This pin passes a spring's throw on to the crank of a switch. Heights are from the top face of the drive plate that carries it. The plate is 12 mm thick with a reamed 12 mm hole.

- Above the plate, the eye of a spring's guide rod swivels on the pin. The eye is 4 mm thick, has a 14.3 mm hole and must not lift off. It pushes with up to 1,390 N.
- Below, the pin passes freely through a 14 mm slot in a shelf, from −17 to −22 mm.
- It then drives a crank, from −22.7 to −32.7 mm, by the ends of a slot 12.8 mm wide. The steady force there is 680 N, but the pin strikes the slot's end after a free run at every operation.

The pin must stay fast in the plate. 1,500 a year.

The steady load is modest. At the crank, 680 N acts about 16 mm below the plate, which gives 66 MPa in an 11.8 mm pin. The blow at the end of each free run matters more, so the pin is 42CrMo4, hardened to 42 HRC against denting and wear.

It goes in from above. The 11.8 mm tail drops through the plate's hole, and a 1 mm taper then leads in the seat. The seat is 12.036 mm, for a press fit in the 12 mm hole. Hardening moves the steel by more than such a fit allows, so the seat is ground afterwards.

Above the plate, a 14 mm shoulder carries the eye. It is 4.6 mm long, which leaves the 4 mm eye free to swivel, and an 18 mm head keeps the eye on. The tail ends 2 mm below the crank, so the slot bears on its full thickness.

All diameters share one axis, so the pin is turned from bar.

The model, in OpenSCAD:

```openscad
// Drive pin.

$fn = 96;

HEAVY = 4;
SHAFT_Z = 503;
SHELF_Z = 438;
SHELF_T = 5;
GEAR_BACK = 48;
CRANK_T = 10;
DRIVE_PIN = 12;
DRIVE_T = 12;
DRIVE_SEAT = 12.036;
DRIVE_TOP = SHAFT_Z - GEAR_BACK;
CRANK_Z = SHELF_Z - SHELF_T - 0.7 - CRANK_T;

// Its seat is ground to s6 for the plate's reamed hole.
module drive_pin_profile() {
    seat = DRIVE_SEAT / 2;
    tail = DRIVE_PIN / 2 - 0.1;
    neck = HEAVY + 0.6;
    end = CRANK_Z - 2 - DRIVE_TOP;

    polygon([
        [0, end], [tail - 0.5, end], [tail, end + 0.5],
        [tail, -DRIVE_T - 1], [seat, -DRIVE_T], [seat, 0],
        [7, 0], [7, neck],
        [9, neck], [9, neck + 2.5], [8.5, neck + 3], [0, neck + 3]
    ]);
}

rotate_extrude()
    drive_pin_profile();
```
